- Grips an underwater motor pod, a plain aluminium cylinder of 24 mm, and ties it to a bracket. It must let go for a change of motor.
- Datum: the pod's axis.
- The bracket's flat tongue stands along the pod and ends 17.4 mm from the axis. It is 5 mm thick: one face lies 3.5 mm to one side of the axis, the other 1.5 mm to the other side.
- An M3 thread crosses the tongue 22 mm from the axis.
- The bracket's base begins 26.4 mm from the axis.
- A band already grips the pod 14 mm nearer its propeller, centre to centre, and is 8 mm wide. It is screwed to the same tongue.
- A hand may push sideways with 50 N on the duct round the propeller, 40 mm from this piece and beyond that band.
- Wet; 40 a year.

One screw should do both jobs: fix the band to the tongue and close it on the pod. That asks for a slit band with an ear on each side of the tongue.

The slit is 7 mm wide. One ear lies flat on the tongue and is held by the screw in the tongue's thread. The other stands 2 mm off, and a nut on the screw's end draws it in. The bore is only 0.1 mm over the pod, so the band grips long before those 2 mm are used up. A 0.4 mm lead-in starts it over the pod.

The band is 8 mm wide with a 3 mm wall. The ears are 4.1 mm thick, and they are the weak place. The push levers about the other band and arrives here as 50 x 26.5 / 14 = 95 N. Over 17.4 mm and a modulus of 22 mm³ that would be 75 MPa, more than nylon stands, unless the bands' grip keeps the pod from rolling and so relieves the ears. A pull test has to settle it.

Sintered nylon flexes as it closes and does not corrode.

The part in FreeCAD (millimetres):

```python
"""Pod clamp. A slit band from z = 0 up. Its screw holds one ear fast on the bracket's tongue; the nut draws the other in until the pod is gripped."""

import FreeCAD as App
import Part
from FreeCAD import Vector

M3_CLEAR = 3.4
LEAD_IN = 0.4
STAND_OFF = 29
BAND_D = 30
BAND_W = 8
BAND_PLAY = 0.1
BAND_SLIT = 7
EAR_FACE, EAR_X = 7.6, -22
POD_D = 24

# round parts have their seam turned to -x, where the slit and the ears are
band = Part.makeCylinder(BAND_D / 2, BAND_W).rotated(Vector(0, 0, 0), Vector(0, 0, 1), 180)
ears = Part.makeBox(-EAR_X, 2 * EAR_FACE, BAND_W, Vector(EAR_X, -EAR_FACE, 0))
ear_start = Vector(EAR_X, -EAR_FACE, BAND_W / 2)
ear_end = Part.makeCylinder(BAND_W / 2, 2 * EAR_FACE, ear_start, Vector(0, 1, 0))
band = band.fuse(ears).fuse(ear_end).removeSplitter()
band = band.cut(Part.makeCylinder(M3_CLEAR / 2, 2 * EAR_FACE, ear_start, Vector(0, 1, 0)))

# bore, with a lead-in
r = (POD_D + BAND_PLAY) / 2
bore = Part.makeCone(r + LEAD_IN, r, LEAD_IN).fuse(
    Part.makeCylinder(r, BAND_W - LEAD_IN, Vector(0, 0, LEAD_IN))
)
band = band.cut(bore.rotated(Vector(0, 0, 0), Vector(0, 0, 1), 180))

slit = Part.makeBox(STAND_OFF, BAND_SLIT, BAND_W, Vector(-STAND_OFF, -BAND_SLIT / 2, 0))
band = band.cut(slit).removeSplitter()

result = band
Part.show(result)
```
